The owner of a robot mower turns a knob to set the cutting height. This screw carries the turn down through the sealed chassis to a nut. Heights are from the ground, all on one vertical axis.

- Nut: 20 mm high, bore 18.4 mm, unable to turn. Its foot travels from 112 to 132 mm in 300° of knob. Three teeth, each 100° long and 120° apart, reach in to radius 7.25 mm; their flanks lean 45°. It must not drop off below.
- Chassis: a 14 mm bore from 153 to 156 mm, then a bore of 12.5 mm, narrowing to 12.3, from 186 to 196 mm. The lower face of the latter stops the screw from rising.
- Knob: seats at 212 mm, driven by two flats 9 mm apart from 198 mm up, held by a central 3.5 mm screw. A sprung ball in the chassis clicks into the knob at every 37.5° and holds it.
- Load from the nut: 22 N down, 120 N in a jolt.
- Wet clippings, no grease.
- 50,000 a year.

20 mm in 300° is a lead of 24 mm. With three teeth in the nut, the screw gets three starts, 8 mm apart. So steep a thread doesn't lock itself: the nut's load can turn it back, and it is the knob's ball that holds the height. Acetal slides well without grease and hardly swells in the wet.

The thread is 18 mm over its crests and 14 mm at its root, from 111 to 150 mm. Both sides are cut to flats 12.2 mm apart. The mould parts along them and opens sideways, so nothing has to be unscrewed. Enough thread stays front and rear to carry the nut.

A 23 mm flange at the foot keeps the nut on. Above the thread the stem is 13.6 mm, then 12 mm from 185.8 mm up. That shoulder lies 0.2 mm under the chassis's upper bore.

A core from below hollows the screw and ends at 197 mm. The walls stay uneven: 1.2 mm at the thread's flats, but up to 4.7 mm beside the pilot hole. Acetal may sink or hold voids where it is thick, so the first mouldings are to be sawn open there. The pilot hole for the knob's screw ends at 199.5 mm. The 2.5 mm between them shuts the screw against water.

CAD program (CadQuery, mm):

```python
"""Height screw. A three-start screw under the knob, which sets the whole range in less than a turn."""

import math
import cadquery as cq

PIN_DRAFT = 0.6
PILOT_D = 2.8
SPINE_Z = 196
AXLE_FLATS = 9
CUT_RANGE = 20
SCREW_D, SCREW_ROOT_D, LIFTER_Z, LIFTER_HEIGHT = 18, 14, 122, 20
LEAD = 24
STARTS = 3
THREAD_FOOT = 1.6
SCREW_FLATS = 12.2
THREAD_Z = LIFTER_Z + (LIFTER_HEIGHT - LEAD) / 2  # where one groove passes the screw's +x side
KNOB_SEAT_Z = 212


def tan(degrees):
    return math.tan(math.radians(degrees))


def turned(profile):
    """The body that a profile of (radius, z) sweeps about z."""
    return cq.Workplane("XZ").polyline(profile).close().revolve(360, (0, 0, 0), (0, 1, 0))


def flats(across, reach, z0, z1):
    """The two blocks that leave a width of across between them in x."""
    x = (across / 2 + reach) / 2
    return (
        cq.Workplane("XY", origin=(0, 0, z0))
        .pushPoints([(-x, 0), (x, 0)])
        .rect(reach - across / 2, 2 * reach)
        .extrude(z1 - z0)
    )


def thread_turn(z, inner, outer, root_width, tip_width):
    """One turn of a trapezoidal ridge whose middle starts at z on the +x side."""
    helix = cq.Wire.makeHelix(LEAD, LEAD, SCREW_ROOT_D / 2, cq.Vector(0, 0, z))
    return (
        cq.Workplane("XZ")
        .polyline([
            (inner, z - root_width / 2),
            (outer, z - tip_width / 2),
            (outer, z + tip_width / 2),
            (inner, z + root_width / 2),
        ])
        .close()
        .sweep(helix, isFrenet=True, clean=False)
    )


def groove_turn(z, inner, outer):
    """One turn of the screw's groove between two radii."""
    return thread_turn(z, inner, outer, *(THREAD_FOOT + 2 * radius - SCREW_ROOT_D for radius in (inner, outer)))


def screw_foot():
    return LIFTER_Z - CUT_RANGE / 2 - 1


foot, root, top, pitch = screw_foot(), SCREW_ROOT_D / 2, LIFTER_Z + LIFTER_HEIGHT + CUT_RANGE / 2 - 2, LEAD // STARTS
screw = turned([
    (0, foot - 1), (SCREW_D / 2, foot - 1), (SCREW_D / 2, top), (root - 0.2, top + 2), (root - 0.2, SPINE_Z - 10.2),
    (6, SPINE_Z - 10.2), (6, KNOB_SEAT_Z), (0, KNOB_SEAT_Z),
])

# flats where the mould parts, flats for the knob
screw = screw.cut(flats(SCREW_FLATS, 12, foot - 2, top + 2.5))
screw = screw.cut(flats(AXLE_FLATS, 8, SPINE_Z + 2, KNOB_SEAT_Z + 1))

# the flats take away the +x side, where the turns of a groove meet end to end
for z in range(round(THREAD_Z) - LEAD - pitch, round(top) + pitch, pitch):
    screw = screw.cut(groove_turn(z, root, SCREW_D / 2 + 0.4))

# a flange that keeps the lifter on, core and pilot hole
screw = screw.union(turned([(0, foot - 2.5), (11.5, foot - 2.5), (11.5, foot - 0.15), (6, foot + 0.2), (0, foot + 0.2)]))
core = turned([
    (0, foot - 3), (4.9, foot - 3), (4.2, SPINE_Z - 14), (3, SPINE_Z - 12), (2.8, SPINE_Z + 1), (0, SPINE_Z + 1),
])
pilot_end = SPINE_Z + 3.5
pilot = turned([
    (0, pilot_end),
    (PILOT_D / 2 - (KNOB_SEAT_Z - pilot_end) * tan(PIN_DRAFT), pilot_end),
    (PILOT_D / 2, KNOB_SEAT_Z),
    (0, KNOB_SEAT_Z),
])
screw = screw.cut(core).cut(pilot)

result = screw
```
